Eight battery cells stand in a row between two of these parts, which keep them pressed together and fasten the row to a steel tray. Heights are from the tray, sideways positions from the row's centre line.

- Row: 161 mm wide, cells up to 116.5 mm high.
- It is pressed with about 2 kN, then held by two polyester straps, 19 × 1 mm, running round it at heights of 20 and 90 mm.
- Two M6 × 110 bolts, 68 mm to either side, pass down into the tray. Sheet and nut take 5.5 mm of their length; their heads are 6 mm high.
- Live bars cross at a height of 119 mm.
- A panel is screwed to the outer face with M5 at heights of 40 and 72 mm.
- A lifting frame screws into the top centre with M6. Four parts share 35 kg.
- We need 160,000 a year, the same for both ends.

The cells push evenly while the straps pull at the edges, so the plate works as a beam 161 mm wide. It is a hollow 6063-T6 profile, 16 mm thick, sawn off at 104 mm. Four voids leave 2.5 mm faces: 104 × (16³ − 11³) / 12 = 24,000 mm⁴. At 2 kN the moment is 2,000 × 161 / 8 = 40,250 Nmm, which gives 40,250 × 8 / 24,000 = 13 MPa. The voids lie across this beam, so their faces must also carry the shear by bending. At the middle of an outer void it is 2,000 × 48.5 / 161 = 602 N, half for each face: 602 / 2 × 27 / 2 = 4,060 Nmm, over 104 × 2.5² / 6 = 108 mm³, is 38 MPa. The cells' push on the inner face between its ribs adds 2,000 / 161 × 27² / 12 / 108 = 7 MPa. Together that is at most 58 MPa, about a third of the 170 MPa at which 6063-T6 yields.

The bolt holes run along the profile like the voids. At 104 mm, 6 mm of bolt is left for tray and nut, and the heads end at 110 mm, 9 mm under the live bars.

An 11 mm rib stays solid in the middle. It takes the two M5 threads, which lie between the straps, and the M6 lifting thread, which carries 35 × 9.81 / 4 = 86 N. The outer corners have a 6 mm radius, so that the straps turn without a sharp edge.

The model, in CadQuery:

```python
"""End plate. A hollow profile; x = 0 bears on the cells, the straps run round its outer corners."""

import cadquery as cq

BOTH = (-1, 1)
CLEAR = {3: 3.4, 4: 4.5, 5: 5.5, 6: 6.6, 8: 8.4}
FILM = 0.5  # insulating liners
CELL_L = 160
TRAY_Y = -60
STACK_H = CELL_L + 2 * FILM
PLATE_T, PLATE_L, PLATE_R, PLATE_WALL, PLATE_BOLTS = 16, 104, 6, 2.5, 136
PLATE_VOIDS, PLATE_VOID_L = (19, 48.5), 27  # from its middle; long
PLATE_TAPS = (-20, 12)
PLATE_HOLE_DEEP = 12
LIFT_HOLE_DEEP = 16

voids = (
    cq.Workplane("XY")
    .pushPoints([(PLATE_T / 2, j * y) for j in BOTH for y in PLATE_VOIDS])
    .rect(PLATE_T - 2 * PLATE_WALL, PLATE_VOID_L)
    .extrude(PLATE_L)
    .edges("|Z")
    .fillet(1.5)
)

# tapped M5 for the panel on the outer face
taps = (
    cq.Workplane("YZ", origin=(PLATE_T, 0, 0))
    .pushPoints([(0, y - TRAY_Y) for y in PLATE_TAPS])
    .circle(5 / 2)
    .extrude(-PLATE_HOLE_DEEP)
)

plate = (
    cq.Workplane("XY")
    .box(PLATE_T, STACK_H, PLATE_L, centered=(False, True, False))
    .edges("|Z and >X")
    .fillet(PLATE_R)
    .cut(voids)
    .cut(taps)
    .faces(">Z")
    .workplane(origin=(PLATE_T / 2, 0, PLATE_L))
    .pushPoints([(0, j * PLATE_BOLTS / 2) for j in BOTH])
    .hole(CLEAR[6])
    .faces(">Z")
    .workplane(origin=(PLATE_T / 2, 0, PLATE_L))
    .hole(6, LIFT_HOLE_DEEP)  # tapped M6 for the lifting frame
)

result = plate
```
